This part holds the rear eye of an electric linear actuator in its gearbox. Measure everything from the eye's pin axis. The eye's steel stem has an M28 × 1.5 thread from 14 to 20.6 mm. It comes out through a cast aluminium boss, whose flat face lies at 21.7 mm and is 46 mm across with a 29 mm hole. Inside the casting the stem has a shoulder, and your part has to pull that shoulder tight. When the actuator pushes, up to 11,350 N goes from the boss into the stem through your part. The machine's fork reaches to 13 mm from the pin, and nothing may touch it. It sits outdoors in rain, dust and hose water. We need 20,000 a year.

The job is a thin nut between the fork and the boss. It is 6.3 mm high, from 15.4 to 21.7 mm, which leaves 2.4 mm to the fork.

It engages 5.2 mm of thread, about 3.5 turns. Taking half of a 27 mm cylinder of that length as the shear area, 11,350 N gives about 51 MPa, so plain free-cutting steel is enough.

The hexagon is 36 mm across flats. Around the 29 mm hole it leaves about 460 mm² on the aluminium, or 25 MPa, and its corners stay within the 46 mm boss. The face toward the boss is left full for that reason; only the outer face has its corners bevelled.

It is turned from hexagon bar, so the flats need no milling, and zinc plated against the weather.

The model, in FreeCAD:

```python
"""Mount nut. z = 0 on its outer face, 15.4 mm from the pin axis; Z points toward the boss."""

import math
import FreeCAD as App
import Part
from FreeCAD import Vector

MOUNT_BOSS_AT = 21.7
MOUNT_NUT_AT = 15.4
MOUNT_HEX = 36
MOUNT_THREAD = 28


def tan(degrees):
    return math.tan(math.radians(degrees))


across = MOUNT_HEX
thread = MOUNT_THREAD
height = MOUNT_BOSS_AT - MOUNT_NUT_AT

corner = across / math.cos(math.radians(30))
points = [
    Vector(corner / 2 * math.cos(math.radians(a)), corner / 2 * math.sin(math.radians(a)), 0)
    for a in range(0, 360, 60)
]
nut = Part.Face(Part.makePolygon(points + points[:1])).extrude(Vector(0, 0, height))

# 30 degree bevel on the corners of the outer face
bevel = Part.makeCone((across - 1) / 2, (across - 1) / 2 + height / tan(30), height)
nut = nut.common(bevel)
nut = nut.cut(Part.makeCylinder(thread / 2, height + 2, Vector(0, 0, -1)))

result = nut.removeSplitter()
Part.show(result)
```
